- Base of the sensor post on a driverless truck. The post comes off for transport and must return to the same heading.
- Datum: the post's axis.
- Post: steel tube, 100 x 80 mm outside, 5 mm wall, corner radius 10 mm; it stands on this part for good.
- Truck roof below: 12 mm steel with four 11 mm holes on 68 x 48 mm for M10 x 25 screws from underneath, two reamed 6 mm holes 34 mm either side of the axis across the truck, and a 44 mm cable hole in the middle.
- The cover is already on, so the part goes down through an opening of 103 x 83 mm.
- Load: post and sensors weigh 18 kg and reach 920 mm up; braking is at most 5 m/s².
- Quantity: 200 a year.

Everything has to fit within the tube's own outline, because the cover's opening leaves only 1.5 mm a side. The foot is therefore a 100 × 80 mm plate with the tube's corner radius, laser-cut from S235 and welded under the post.

It is 15 mm thick. The screws come through the roof with 13 mm left, and that length is all thread in the tapped M10 holes. If all the mass sat at the top, braking would give 18 × 5 × 0.92 = 83 N m, or about 0.9 kN on each of two screws.

Screws in 11 mm holes do not fix a heading, so two 6 mm dowels pressed into the foot do, 68 mm apart. The 44 mm hole continues the cable way and leaves 9 mm of steel beside each dowel.

The model, in build123d:

```python
"""Post foot."""

from build123d import *

def grid(width, height, centre=(0, 0)):
    return [(centre[0] + u * width / 2, centre[1] + v * height / 2) for u in (1, -1) for v in (1, -1)]


def mirrored(*points):
    return [(side * x, *rest) for side in SIDES for x, *rest in points]


SIDES = (1, -1)
POST_W = 100
POST_D = 80
POST_R = 10
FOOT_T, FOOT_SCREWS, POST_WAY = 15, grid(68, 48), 44
FOOT_DOWELS = mirrored((34, 0))
FOOT_DOWEL_D = 6


def prism(sketch, start, end, plane=Plane.XY, mode=Mode.ADD):
    extrude(plane.offset(start) * sketch, amount=end - start, dir=plane.z_dir, mode=mode)


def rounds(d, start, end, at=((0, 0),), plane=Plane.XY, mode=Mode.ADD):
    with Locations(*[plane.location * Pos(x, y, (start + end) / 2) for x, y in at]):
        Cylinder(d / 2, abs(end - start), mode=mode)


def holes(d, start, end, at=((0, 0),), plane=Plane.XY):
    rounds(d, start, end, at, plane, Mode.SUBTRACT)


def block(width, depth, start, end, r=0, at=((0, 0),), plane=Plane.XY, mode=Mode.ADD):
    with BuildSketch() as shape, Locations(*at):
        RectangleRounded(width, depth, r) if r else Rectangle(width, depth)
    prism(shape.sketch, start, end, plane, mode)


with BuildPart() as foot:
    block(POST_W, POST_D, 0, FOOT_T, POST_R)
    holes(POST_WAY, 0, FOOT_T)
    holes(10, 0, FOOT_T, FOOT_SCREWS)
    holes(FOOT_DOWEL_D, 0, FOOT_T, FOOT_DOWELS)

result = foot.part
```
